A hot exhaust silencer of about 65 kg stands on two sheet-steel legs, and until its top is tied to the frame beside it the legs alone must hold it against a sideways jolt as large as its weight, 640 N, and a brace between them has to keep the sway under 1 mm. The legs are upright plates 160 mm wide and 5 mm thick, 350 mm apart between their faces; from the upper side of their folded feet, which is the datum, they rise 507 mm to the underside of their folded tops, with 5 mm inside radii at both bends. M12 bolts in the feet, 50 mm to either side of the legs' middle plane, must stay in reach, and 300 braces a year cover two silencers a set.

The legs are stiff along their 160 mm width but thin across it. Unbraced, each would take 320 N and the silencer would sway by 320 x 507³ / (12 x 205,000 x 1667) = 10 mm.

A plain plate welded between them stops that. I laser-cut it from 5 mm S235, as thick as the legs, and 350 mm wide to fit between their faces. It stands in their middle plane, so the bolts on both sides stay free.

It is 360 mm high and leaves only about 75 mm of each leg free to bend above and below. As sway grows with the cube of that length, it falls below 0.1 mm. A full-height plate would gain almost nothing and would need its corners notched round the bends. This one stays a rectangle.

CAD program (FreeCAD, mm):

```python
"""Silencer web. It braces the two legs against each other.

It is drawn lying flat: x runs from leg to leg, y up the legs and z through the plate.
The origin is the middle of one face, 255 mm above the upper side of the legs' feet.
"""

import FreeCAD as App
import Part
from FreeCAD import Vector

STAND_W = 360
STAND_T = 5
STAND_WEB_H = 360
width = STAND_W - 2 * STAND_T
height = STAND_WEB_H
t = STAND_T

slab = Part.makeBox(width, height, t, Vector(-width / 2, -height / 2, 0))

result = slab
Part.show(result)
```
